The long member between a robot arm's shoulder and elbow.

- At each end is an aluminium collar with a plug 82.8 mm in diameter and 35 mm long, then a shoulder of 88 mm diameter. The shoulders face each other 438 mm apart.
- A 4 mm pin clocks each collar, 17.5 mm from its shoulder. Both pins lie on one line along the arm.
- A pipe clamp for 88 mm grips the member near its middle.
- A 7 mm cable harness runs inside.
- Worst bending: 650 N m, at an emergency stop.
- Keep it light, since the shoulder motor lifts it.
- 300 a year.

With round collars and bending from any side, a round tube is the natural section. Drawn 6061-T6 tube needs only its ends machined.

It is 438 mm long, 88 mm outside, with a 3 mm wall. At 650 N m the plain tube sees 39 MPa. In the ends, bored out to leave 2.5 mm, it is 47 MPa, even without help from the plug. The edge of the pin's hole sees about three times that, 140 MPa, and the alloy yields at 276.

Each end is bored to 83 mm, which leaves 0.1 mm all round for epoxy and makes the bond true to the axis; a drawn tube's own bore would not. The bore is 36 mm deep, 1 mm more than the plug, so the collar's shoulder meets the tube's end first. A small chamfer leads the plug in. Two 4 mm holes, in line along one side, take the pins.

CAD program (OpenSCAD, mm):

```openscad
// Upper tube.

$fn = 192;
eps = 0.01;

UPPER_ARM = 670;
LEAD = 0.5;  // lead-in chamfer
LARGE_PORT = 81;
UPPER_R = 44;
TUBE_WALL = 3;
COLLAR_PLUG = 35;
// each end is turned true, and clocked on its far side by a solid grooved pin,
// which goes in wet with the epoxy and shuts its hole
TUBE_SKIM = 0.5;
TUBE_PIN = [4, 8];
TUBE_PIN_AT = 17.5;
UPPER_COLLAR = [17, 35];
UPPER_TUBE = UPPER_ARM - 2 * (LARGE_PORT + UPPER_COLLAR[1]);

// A place on a cylinder, its z pointing outward.
module radial(radius, angle, z)
    rotate([0, 0, angle]) translate([radius, 0, z]) rotate([0, 90, 0]) children();

// A plain hole from z = 0 down.
module bore(diameter, depth)
    translate([0, 0, -depth]) cylinder(d = diameter, h = depth + eps);

function reversed(points) = [for (k = [len(points) - 1 : -1 : 0]) points[k]];

// The inside of a tube's end, bored for a collar's plug.
function bored_end(radius, z, inward) =
    let (inner = radius - TUBE_WALL, floor_z = z + inward * (COLLAR_PLUG + 1))
    [
        [inner + TUBE_SKIM + LEAD, z],
        [inner + TUBE_SKIM, z + inward * LEAD],
        [inner + TUBE_SKIM, floor_z],
        [inner, floor_z + inward * TUBE_SKIM]
    ];

module tube(radius, length) {
    difference() {
        rotate_extrude()
            polygon(concat(
                [[radius, 0], [radius, length]],
                bored_end(radius, length, -1),
                reversed(bored_end(radius, 0, 1))
            ));
        for (z = [TUBE_PIN_AT, length - TUBE_PIN_AT])
            radial(radius, 180, z) bore(TUBE_PIN[0], TUBE_PIN[1]);
    }
}

tube(UPPER_R, UPPER_TUBE);
```
